Our shredder's hopper sits on the cutting head and has to come off by crane for every cutter change. Design the frame at its foot that joins the two. We build 40 a year.

Datum: centre of the head's flat top, which is 1,120 in x by 1,340 in y.
- Chamber below: 960 x 1,110 inside.
- M12 threads in the head: x = ±535 at y = ±90, ±270, ±450 and ±630; also x = ±200 at y = ±645.
- Hopper walls: 5 mm sheet, inner faces starting at x = ±465 and y = ±530, leaning out by 34° and 26°.
- Wall ribs: 8 thick, reaching 53 out from those faces.

Up to 500 kg of drums or pallets is dropped in at a time and may land on the rim, 700 from the middle in x. Waste must slide through without catching on a ledge. It is wet and dusty.

The flange is one frame, 1,120 x 1,340 outside, so it lies on the whole top of the head. It is laser-cut from 12 mm S235 in one piece. Four bars would need corner welds, ground flush on the seat.

The opening is 926 x 1,056. It ends 2 mm inside the hopper walls, so their lower edges land fully on the flange and only a 2 mm ledge faces the waste. It also overhangs the chamber's walls by 17 and 27, so nothing sliding down catches on their tops.

Twenty holes of 13.5 match the head's M12 threads. The side rows lie outside the ribs, where a spanner reaches them. A 500 kg load resting on the rim, 140 beyond the flange's edge, lifts the far row with only 4.9 x 140 / 1,095 = 0.6 kN, so the bolts have a large reserve for the blows of dropped drums.

The hopper walls and ribs are welded on, and the whole is painted afterwards.

The part in build123d (millimetres):

```python
"""Hopper flange. Its upper face lies on z = 0, so the head's top is at z = -12."""

from build123d import *

SIDES = (-1, 1)
HEAD_L = 1340
CHAMBER_W = 960
WALL_T = 30
FLANGE_W = 50
WALL_X = CHAMBER_W / 2 + WALL_T  # outer face
FLANGE_X = WALL_X + FLANGE_W / 2
BOLT_PITCH = 180
END_PLATE_T = 50
END_PLATE_Y = (HEAD_L - END_PLATE_T) / 2
HOPPER_BOLTS_Y = [(k - 3.5) * BOLT_PITCH for k in range(8)]
HOPPER_BOLTS_X = (-200, 200)
HOPPER_FLANGE_T = 12
THROAT_X = 465
THROAT_Y = 530
RIM_LAP = 2
CLEAR = {4: 4.5, 5: 5.5, 6: 6.6, 8: 9, 10: 11, 12: 13.5, 16: 17.5, 20: 22}


def boss(d, z0, z1, at=((0, 0),), plane=Plane.XY, mode=Mode.ADD):
    """Cylinders square to a plane, between two heights above it."""
    with Locations(*[plane.location * Pos(x, y, (z0 + z1) / 2) for x, y in at]):
        Cylinder(d / 2, abs(z1 - z0), mode=mode)


def drill(d, depth, at=((0, 0),), plane=Plane.XY):
    boss(d, 0, -depth, at, plane, Mode.SUBTRACT)


HOPPER_BOLTS = [(s * FLANGE_X, y) for s in SIDES for y in HOPPER_BOLTS_Y] + [(x, s * END_PLATE_Y) for s in SIDES for x in HOPPER_BOLTS_X]

with BuildPart() as flange:
    with BuildSketch():
        Rectangle(2 * (WALL_X + FLANGE_W), HEAD_L)
        RectangleRounded(2 * (THROAT_X - RIM_LAP), 2 * (THROAT_Y - RIM_LAP), 6, mode=Mode.SUBTRACT)
    extrude(amount=-HOPPER_FLANGE_T)
    drill(CLEAR[12], HOPPER_FLANGE_T, HOPPER_BOLTS)

result = flange.part
```
